Each drive wheel of a robot vacuum sits on a swinging arm that also houses its gears. Design the arm's main half; a cover closes the other side. 100,000 a year.

Datum: the pivot axis, and the joint face with the cover as depth 0 (mm).
- Motor on the pivot axis: 24.4 across, face at depth 17.75 with its edge bevelled by 0.6, boss 6.4, two M3 holes 17 apart that take at most 2 of screw.
- Gear pins, 2 across, at 13, 26 and 39 along the arm; gears end at depths 15, 12 and 9.2.
- Axle at 55: 5 across, with a hexagon 6 across flats that ends level with the output gear; output gear to depth 5.65, tip radius 11.8; bush 8 across, 4 long, ending at depth 17.75.
- The wheel's hub starts at depth 18.55.
- The arm pivots in a 27.9 hole, at depths 33.65 to 35.65, round the motor.
- Fixed walls stand 16.3 from the pivot axis.
- Loads: 11 N at the tyre, 0.4 N·m peak at the axle. Hair and dust are all round.

The case must hold motor, three gear pins and axle in line, carry the wheel and turn about its own motor. Injection-moulded PBT-GF30 is stiff and keeps its bores true near a warm motor.

The outline is a slot of radius 15 mm, which clears the fixed walls by 1.3 mm. Its side walls are about 2 mm thick and leave 1.2 mm round the output gear. The floor is 2.25 mm, so an M3 x 4 screw enters the motor by 1.75 mm, within its limit.

A sleeve round the motor ends in a 27.6 mm journal. Pivot and motor thus share one axis, and the motor does not swing up and down.

Bosses on the floor rise to 0.15 mm from each gear and set its end play. The pin holes stop 1 mm short of the outer face, which keeps dirt out and the pins in. The bush sits in a 7.95 mm bore as a press fit. Four screw bosses in the side walls take the cover.

CAD program (OpenSCAD, mm):

```openscad
// Gearcase. The pivot axis is z, and the axle lies toward +x. z = 0 is the cover's outer face: the joint face lies at z = 2.25, so a depth in the brief is z - 2.25.

$fn = 96;
eps = 0.01;

DRAFT = 1.0;
FINE_DRAFT = 0.6;
// radii of inside corners, about half the wall
COVE = 1.2;
SMALL_COVE = 0.8;
BOSS = 4.6;
PILOT = 1.7;
M3_CLEAR = 3.2;
MOTOR_HOLES = 17;  // two M3 holes in each motor's face
PIN = 2.0;  // ISO 2338 dowel pins
PIN_SLIP = 2.04;
FINE_MODULE = 0.5;
PINION_TEETH = 13;
WHEEL_TEETH = 39;
COARSE_MODULE = 0.8;
LAST_PINION_TEETH = 12;
OUTPUT_TEETH = 28;
STAGE = FINE_MODULE * (PINION_TEETH + WHEEL_TEETH) / 2;
ARM = 3 * STAGE + COARSE_MODULE * (LAST_PINION_TEETH + OUTPUT_TEETH) / 2;
CASE_GAP = 2.3;
CASE_R = 15;
CASE_WIDE = 20;
CASE_WALL = 2.25;
GEAR_FACE = 2.5;
PINION_FACE = 3.5;
LAST_FACE = 5.7;
LAST_WHEEL_FACE = 3.2;
GEAR_ZS = [11.25, 8.25, 2.55];
OUTPUT_Z = 2.7;
CASE_SCREWS = [[1.5 * STAGE, 11.8], [1.5 * STAGE, -11.8], [45, 12.2], [45, -12.2]];
AXLE_D = 5;
BUSH_D = 8;
BUSH_LONG = 4;
MOTOR_D = 24.4;
JOURNAL_D = 27.6;
CARRIER_WIDE = 40.2;
CARRIER_WALL = 2;
SIDES = [1, -1];

function lean(high, draft = DRAFT) = abs(high) * tan(draft);

// Round drafted bosses or pockets, d across at the tip.
module posts(points, d, root, tip, draft = FINE_DRAFT) {
    wide = d / 2 + lean(tip - root, draft);
    for (p = points)
        translate([p.x, p.y, min(root, tip)])
            cylinder(h = abs(tip - root),
                     r1 = tip > root ? wide : d / 2,
                     r2 = tip > root ? d / 2 : wide);
}

module holes(points, d, z0, z1) {
    for (p = points)
        translate([p.x, p.y, z0])
            cylinder(h = z1 - z0, d = d);
}

GEAR_PINS = [for (k = [1:3]) [k * STAGE, 0]];
CASE_FLOOR = CASE_WIDE - CASE_WALL;
SLEEVE_END = CARRIER_WIDE - CASE_GAP;
WHEEL_MOTOR_SCREWS = [for (s = SIDES) [0, s * MOTOR_HOLES / 2]];
OUTPUT_FACE = 5.2;

GEAR_TOPS = [GEAR_ZS[0] + PINION_FACE + GEAR_FACE,
             GEAR_ZS[1] + PINION_FACE + GEAR_FACE,
             GEAR_ZS[2] + LAST_FACE + LAST_WHEEL_FACE];
END_PLAY = 0.15;
// round its thrust ring the gearcase stands back from the output gear's gate
THRUST_RING = 7.2;
GATE_ROOM = 0.7;

thrust = OUTPUT_Z + OUTPUT_FACE + END_PLAY;

ROOM_R = CASE_R - 2;
ROOM_HIGH = CASE_FLOOR - CASE_WALL;
SCREW_R = BOSS / 2 - 0.2;

// Points of an arc in n steps; skip leaves out points at both ends.
function arc(c, r, a0, a1, n, skip = 0) =
    [for (i = [skip : n - skip])
        let (a = a0 + (a1 - a0) * i / n)
        c + r * [cos(a), sin(a)]];

// The room's edge round a screw boss, with coved corners, moved inward by inset.
function round_boss(c, inset) =
    let (reach = SCREW_R + COVE,
         a = 180 - asin((c.y - ROOM_R + COVE) / reach),
         right = c - reach * [cos(a), sin(a)],
         left = c - reach * [cos(180 - a), sin(180 - a)])
    concat(arc(right, COVE - inset, 90, a, 8),
           arc(c, -SCREW_R - inset, a, 180 - a, 16, skip = 1),
           arc(left, COVE - inset, 180 - a, 90, 8));

// The room's plan, moved inward by inset: the +y half, then its mirror image.
function room_plan(inset) =
    let (half = concat(arc([ARM, 0], ROOM_R - inset, 0, 90, 24),
                       round_boss(CASE_SCREWS[2], inset),
                       round_boss(CASE_SCREWS[0], inset),
                       arc([0, 0], ROOM_R - inset, 90, 180, 24)))
    concat(half, [for (i = [len(half) - 2 : -1 : 1]) [half[i].x, -half[i].y]]);

// Drafted wall and coved ceiling, as [height, inset].
cove_inset = lean(ROOM_HIGH - SMALL_COVE, FINE_DRAFT) + SMALL_COVE / cos(FINE_DRAFT);
room_levels = concat(
    [[-eps, -lean(eps, FINE_DRAFT)]],
    [for (i = [0:8])
        let (a = FINE_DRAFT + (90 - FINE_DRAFT) * i / 8)
        [ROOM_HIGH - SMALL_COVE + SMALL_COVE * sin(a), cove_inset - SMALL_COVE * cos(a)]]);

module room() {
    n = len(room_plan(0));
    top = len(room_levels) - 1;
    translate([0, 0, CASE_WALL])
        polyhedron(
            points = [for (l = room_levels) for (p = room_plan(l[1])) [p.x, p.y, l[0]]],
            faces = concat(
                [[for (i = [0 : n - 1]) i]],
                [[for (i = [n - 1 : -1 : 0]) top * n + i]],
                [for (k = [0 : top - 1]) for (i = [0 : n - 1])
                    [k * n + i, (k + 1) * n + i, (k + 1) * n + (i + 1) % n]],
                [for (k = [0 : top - 1]) for (i = [0 : n - 1])
                    [k * n + i, (k + 1) * n + (i + 1) % n, k * n + (i + 1) % n]]),
            convexity = 6);
}

module shell() {
    hull()
        for (x = [0, ARM])
            translate([x, 0, CASE_WALL])
                cylinder(h = CASE_FLOOR, r1 = CASE_R, r2 = CASE_R - lean(CASE_FLOOR, FINE_DRAFT));
}

// The motor's sleeve, coved where its bore meets the floor.
module sleeve() {
    bore = MOTOR_D / 2 + 0.1;
    mouth = MOTOR_D / 2 + 0.3;
    slope = (mouth - bore) / (SLEEVE_END + 0.4 - CASE_WIDE);
    tilt = atan(slope);
    cove_r = bore + SMALL_COVE * slope - SMALL_COVE / cos(tilt);
    rotate_extrude()
        polygon(concat(
            [[cove_r, CASE_WIDE - eps],
             [CASE_R - 0.3, CASE_WIDE - eps],
             [CASE_R - 0.3, CASE_WIDE],
             [CASE_R - 0.5, SLEEVE_END - CARRIER_WALL - 0.25],
             [JOURNAL_D / 2, SLEEVE_END - CARRIER_WALL - 0.25],
             [JOURNAL_D / 2 - lean(CARRIER_WALL), SLEEVE_END],
             [JOURNAL_D / 2 - 0.4, SLEEVE_END + 0.4],
             [mouth, SLEEVE_END + 0.4]],
            arc([cove_r, CASE_WIDE + SMALL_COVE], SMALL_COVE, -tilt, -90, 8)));
}

difference() {
    union() {
        difference() {
            shell();
            room();
        }
        sleeve();
        for (i = [0:2])
            posts([GEAR_PINS[i]], PIN + 2.2, CASE_FLOOR + eps, GEAR_TOPS[i] + END_PLAY);
        posts([[ARM, 0]], BUSH_D + 2.6, CASE_FLOOR + eps, thrust + GATE_ROOM);
        posts([[ARM, 0]], THRUST_RING, thrust + GATE_ROOM + eps, thrust, draft = 15);
    }
    // the axle's hexagon bears on this bore's rim
    posts([[ARM, 0]], AXLE_D + 0.3, OUTPUT_Z + OUTPUT_FACE, CASE_WIDE - BUSH_LONG + eps);
    holes([[ARM, 0]], BUSH_D - 0.05, CASE_WIDE - BUSH_LONG, CASE_WIDE + eps);
    holes(GEAR_PINS, PIN_SLIP, 0, CASE_WIDE - 1);
    holes(CASE_SCREWS, PILOT, 0, CASE_WALL + 6.6);
    holes([[0, 0]], 6.6, CASE_FLOOR - eps, CASE_WIDE + eps);
    holes(WHEEL_MOTOR_SCREWS, M3_CLEAR, CASE_FLOOR - eps, CASE_WIDE + eps);
}
```
